A link carries the motion of a servo's 12 mm arm to the 17 mm horn of an aircraft's aileron, which swings 20° each way; the stalled servo puts 29 N into it, and it hangs below the wing in rain. Both levers are 2 mm thick plates that turn in one plane, with 2.05 mm holes 61.1 mm apart in mid-position. A bought clip for 2 mm wire retains each end: its 1.2 mm thick eye lies 0.3 mm behind the plate, and its jaws hold the link 3.3 mm in front of the plate, from 7 to 10 mm along from the hole; 24 links are needed a year, two per aircraft.

The holes and clips call for 2 mm wire, and one bent piece needs no other end fittings. Both ends turn down into legs 61.1 mm apart.

The wire runs in front of the plates, so the load acts about 4.3 mm off its line: 29 N x 4.3 mm on a section modulus of 0.785 mm³ is 159 MPa. Spring-hard stainless steel stays far below yield there, and it does not rust under the wing. Buckling over 61 mm would take about 390 N.

The bends have a 3 mm radius on the wire's centreline, so the wire is straight again 3 mm from the leg, well before the clip's jaws. The legs reach 9 mm from the wire's centreline. That passes the plate and the clip's eye and leaves about 2 mm standing out.

The model, in OpenSCAD:

```openscad
// Aileron pushrod.

$fn = 96;

AILERON_HORN = 17;
AILERON_SERVO = [45, 62, -6.4];  // from the hinge line's inner end
COVER_TILT = -4.4;  // follows the lower skin
ARM = 12;
WIRE_D = 2;
WIRE_BEND = 3;
WIRE_LEG = 6;
eps = 0.01;

// distance between the servo arm's pin and the aileron horn's pin
length = norm([
    AILERON_SERVO[1] + ARM * sin(COVER_TILT),
    AILERON_SERVO[2] - ARM * cos(COVER_TILT) + AILERON_HORN
]);

// leg and bend at the y = 0 end
module wire_end() {
    translate([0, 0, -WIRE_LEG])
        cylinder(d = WIRE_D, h = WIRE_LEG + eps);
    translate([0, -WIRE_BEND, 0])
        rotate([90, 0, 90])
            rotate_extrude(angle = 90)
                translate([WIRE_BEND, 0])
                    circle(d = WIRE_D);
}

module wire() {
    union() {
        wire_end();
        translate([0, -length, 0])
            mirror([0, 1, 0])
                wire_end();
        translate([0, -WIRE_BEND + eps, WIRE_BEND])
            rotate([90, 0, 0])
                cylinder(d = WIRE_D, h = length - 2 * WIRE_BEND + 2 * eps);
    }
}

wire();
```
